When a folding drone arm swings open, its aluminium end face lands on the aluminium face of the hinge. Both are anodised and would wear, so we want a wear piece between them, fixed to the hinge's side.

Work from the centre of the hinge's face, which is round and 29 mm across. A cable bore in the middle opens to 17 mm at the surface. Toward -x lies the hinge pin, and its moving knuckle comes within 9.5 mm of the centre. At x 15.3, y -1.6 a hole of 6.5 mm, with a screw head moving in it, must stay open.

The gap between the faces is 0.3 mm nominal and is matched at assembly. A latch draws the arm on with 148 N at every flight, and full thrust bends the joint upward with 16.8 N m. Expect dust and drizzle. We need 400 a year.

A 0.3 mm gap leaves room only for a strip, and the strip has to stand wear and damp. I laser-cut it from hard 301 stainless strip. The same outline can be cut from thinner or thicker strip, which is how a joint's gap is matched.

It starts as a ring, 28.6 mm outside and 17.4 mm inside, so that it stays within the face and clear of the cable bore's edge. Everything beyond 7 mm toward the hinge pin is cut away, which leaves 2.5 mm to the moving knuckle. The arm then lands on the side away from its pivot, where the latch pulls. A 7 mm round notch in the rim keeps the screw's hole open.

About 275 mm² remains. Full thrust presses one edge of it with some 16.8 / 0.02 = 840 N, or 12 MPa on a quarter of that area, which hard strip stands easily. It is only pressed, so adhesive is enough to hold it on the hinge.

The part in CadQuery (millimetres):

```python
"""Seat shim."""

import math
import cadquery as cq

FRAME_H = 32
TOP = FRAME_H / 2
PIVOT_LEAN = 6
JOINT_GAP, SEAT_SHIM = 0.3, (28.6, 17.4, -7)  # the open arm lands on a steel wear shim; outside, bore, x of its open side
CATCH_Y = 15.4
STEM_ROOM = 6.5


def sin(angle):
    return math.sin(math.radians(angle))


def cos(angle):
    return math.cos(math.radians(angle))


outside, bore, open_x = SEAT_SHIM

open_side = (
    cq.Workplane("XY")
    .moveTo((open_x - TOP) / 2, 0)
    .rect(TOP + open_x, 2 * TOP)
    .extrude(JOINT_GAP)
)
stem = (
    cq.Workplane("XY")
    .moveTo(CATCH_Y * cos(PIVOT_LEAN), -CATCH_Y * sin(PIVOT_LEAN))
    .circle((STEM_ROOM + 0.5) / 2)
    .extrude(JOINT_GAP)
)

result = (
    cq.Workplane("XY")
    .circle(outside / 2)
    .circle(bore / 2)
    .extrude(JOINT_GAP)
    .cut(open_side)
    .cut(stem)
)
```
